Please design the finger grip of a valve handle. It stands radially on a steel hub, a cylinder 39.5 mm in diameter and 16 mm long. The hub's axis is the datum. Halfway along the hub is a radial M4 hole, threaded 6 mm deep from the surface.

The valve turns 60° between stops. An impatient user may push sideways with 100 N, 40 mm from the hub's axis, and the grip must neither break nor twist on its fastening. Its end may reach 60 mm from the axis. Behind the middle of the hub there is 15 mm of free room before the first screw heads.

Hands, often gloved and wet with ethanol or water, use it up to 100 times a day. Nothing sharp, please. We need 1,000 a year.

A hollow tapered post suits the fingers and moulds well: 19.2 mm across at the hub, 13.3 mm at the tip, 50 mm from the axis. Glass-filled PA6 gives it stiffness.

The foot is a saddle that fits the hub's cylinder, so the grip cannot turn about the axis of its single screw. At the saddle the push bends it with 100 x (40 - 19.75) = 2,025 N mm. Without its ribs, the hollow section there has a modulus of about 457 mm³, so the stress is at most 4.4 MPa.

The saddle does not stop the grip from sliding round the hub, though, and that is where the push drives it. Friction would have to hold 100 x 40 / 19.75 = 203 N, and a plastic web loses its clamp by creep. If only the web met the screw, a grip that slips would push on it 24 mm above the hub with 4,000 / 43.75 = 91 N. That is about 2,190 N mm, or 720 MPa in the M4 core, where stainless A2-70 yields at 450 MPa. So the hollow has two ribs, one on each side of the screw in the plane of turning. They run from the web down to the saddle and thin from 1.5 mm to 1 mm on the way, so that the core slides off them. Turning moves the grip more than twice as far at the web as at the hub, so the gap between the ribs is tightest at the hub: 4.5 mm at the web and 4.1 mm at the saddle, shaped by a tapered pin that draws out at the tip. Even the thinnest M4 thread, 3.84 mm, has only 0.13 mm of play at the hub. When that is used up, the web has moved 0.13 x 45 / 19.75 = 0.30 mm, and has 0.33 mm free. The ribs thus meet the screw close to the hub, and it takes the push mostly in shear. Spread over the lowest 5 mm, the push on the screw is 4,000 / 22.25 = 180 N and bends it with 450 N mm, or 150 MPa. The rib bears on it with 180 / (5 x 1.1) = 33 MPa, about a third of what moist PA6-GF30 stands.

An M4 x 30 screw passes a 2.5 mm web near the tip and enters the hub by 4.75 mm. Its head sits in a recess 9.5 mm wide and 5 mm deep, out of the fingers' way.

Most walls are near 2.5 mm, so they cool evenly. Outside and core taper by about 5°, which frees them from the mould. The tip's edges are rounded to 0.8 mm. The foot stands 1.3 mm past each end of the hub, where fingers would meet a sharp edge, so its outer edge is rounded to 0.5 mm.

The model, in build123d:

```python
"""Grip. Along z, with the valve's axis along x at the origin."""

from math import radians, tan
from build123d import *

M4_CLEAR = 4.5
HUB_D = 39.5
GRIP_REACH = 50
GRIP_D = 19.2
GRIP_TIP_D = 13.3
GRIP_ROUND = 0.8
RECESS_D, RECESS_L = 9.5, 5
GRIP_WALL = 2.5
GRIP_FOOT = 17  # where the drawn section starts, from the valve's axis; the saddle and its rounding cut it back to 17.6
FOOT_ROUND = 0.5
RIB_T, RIB_FOOT_T = 1.5, 1  # at the web and at the foot, so that the core slides off
RIB_GAP = 4.05  # at GRIP_FOOT; it is 4.1 at the saddle, where the ribs must meet the screw first

seat, draft = GRIP_REACH - RECESS_L, RECESS_L * tan(radians(2))
with BuildPart() as grip:
    with BuildSketch(Plane.XZ) as section:
        Polygon((GRIP_D / 2, GRIP_FOOT), (GRIP_TIP_D / 2, GRIP_REACH), (RECESS_D / 2 + draft, GRIP_REACH), (RECESS_D / 2, seat),
                (0, seat), (0, seat - GRIP_WALL), (RECESS_D / 2, seat - GRIP_WALL),
                (GRIP_D / 2 - GRIP_WALL, GRIP_FOOT), align=None)
        fillet(section.vertices().group_by(Axis.Y)[-1], GRIP_ROUND)
    revolve(axis=Axis.Z)
    # A plate in the plane of turning, with its ends in the walls; the screw's hole parts it into two ribs
    for z, thickness, span in ((GRIP_FOOT, RIB_FOOT_T, GRIP_D - GRIP_WALL), (seat - GRIP_WALL / 2, RIB_T, RECESS_D + GRIP_WALL)):
        with BuildSketch(Plane.XY.offset(z)):
            Rectangle(thickness, span)
    loft()
    with Locations((0, 0, GRIP_FOOT)):  # the tapered pin's room, through ribs and web
        Cone(RIB_GAP / 2, M4_CLEAR / 2, seat - GRIP_FOOT, align=(Align.CENTER, Align.CENTER, Align.MIN), mode=Mode.SUBTRACT)
    Cylinder(HUB_D / 2, HUB_D, rotation=(0, 90, 0), mode=Mode.SUBTRACT)  # saddle on the hub
    fillet(grip.faces().filter_by(GeomType.CYLINDER)[0].outer_wire().edges(), FOOT_ROUND)  # the saddle's outer edge

result = grip.part
```
